A floor robot's battery is changed from below, and this piece closes its bay. The opening in the ABS belly is 78.4 mm wide and 70.3 mm long, with 1 mm corners. At mid-length a 9 mm wide round-ended recess runs 48 mm to each side of the centre, with a boss for a 2.6 mm thread-forming screw at 43.5 mm on both sides. The recess is 2 mm deep, and the battery rests directly above it. The belly can slide over door sills, so nothing may stand more than 3 mm below it. The battery is 74 mm wide, weighs 200 g, and pushes down with about 20 N when the robot drops off a sill. A rating label must be protected from rubbing. We need 100,000 a year.

The recess allows 2 mm, so the question is whether a flat plate of that thickness is enough. The screws are 87 mm apart, and 20 N spread over the battery's 74 mm gives 10 × (43.5 − 18.5) = 250 N mm. The label's seat leaves 1.7 mm of thickness over 36 of the plate's 69.8 mm, so the stress is about 7 MPa. At the root of each ear, 10 N at 4.6 mm gives about 8 MPa. ABS takes several times that. Under 20 N the middle bows down by a little over 2 mm, within the 3 mm allowed, so the load calls for no ribs.

The plate is moulded in ABS like the belly round it. It has 0.25 mm of clearance all round, so it drops in without force. Each ear has a 2.9 mm hole for its screw, whose pan head stands 2.2 mm below the belly, within the 3 mm allowed. A seat of 56 × 36 mm, 0.3 mm deep, keeps the label below the surface that slides on sills, but only while the door is flat. The label lies where the plate bows most: under 20 N it hangs about 2 mm below the belly and can rub on the sill, so the door as drawn does not protect it. A runner 1.5 mm high, with sloped ends, must be added along each 36 mm side of the seat. The plate bows about 1.1 mm there, so the runners reach 2.6 mm below the belly, lower than the label and within the 3 mm allowed. All features pull straight out of the mould.

The model, in CadQuery:

```python
"""Battery door, as it sits in the robot: its underside is at z = 10, flush with the belly, and the opening's centre is at x = 0, y = 57.15."""

import cadquery as cq

CLEAR = {2.2: 2.5, 2.6: 2.9, 2.9: 3.3}
SIDES = (-1, 1)
FLOOR = 10
BAY_X = 38
BAY_Y0 = 22
BAY_Y1 = 92.3
BAY_Y = (BAY_Y0 + BAY_Y1) / 2
DOOR_T, DOOR_SCREWS = 2, [(s * 43.5, BAY_Y) for s in SIDES]


def rect(x0, x1, y0, y1, height, r):
    """A block on the floor between its edges, with corner radius r."""
    return (
        cq.Workplane("XY", origin=((x0 + x1) / 2, (y0 + y1) / 2, FLOOR))
        .rect(x1 - x0, y1 - y0)
        .extrude(height)
        .edges("|Z")
        .fillet(r)
    )


def door_outline(gap=0):
    ears = (
        cq.Workplane("XY", origin=(0, BAY_Y, FLOOR))
        .slot2D(2 * DOOR_SCREWS[1][0] + 9 - 2 * gap, 9 - 2 * gap)
        .extrude(DOOR_T)
    )
    return rect(-BAY_X - 1.2 + gap, BAY_X + 1.2 - gap, BAY_Y0 + gap, BAY_Y1 - gap, DOOR_T, 1).union(ears)


def make_battery_door():
    holes = (
        cq.Workplane("XY", origin=(0, 0, FLOOR))
        .pushPoints(DOOR_SCREWS)
        .circle(CLEAR[2.6] / 2)
        .extrude(DOOR_T)
    )
    door = door_outline(0.25).cut(holes)
    return door.cut(rect(-28, 28, BAY_Y - 18, BAY_Y + 18, 0.3, 2))  # seat for the rating label


result = make_battery_door()
```
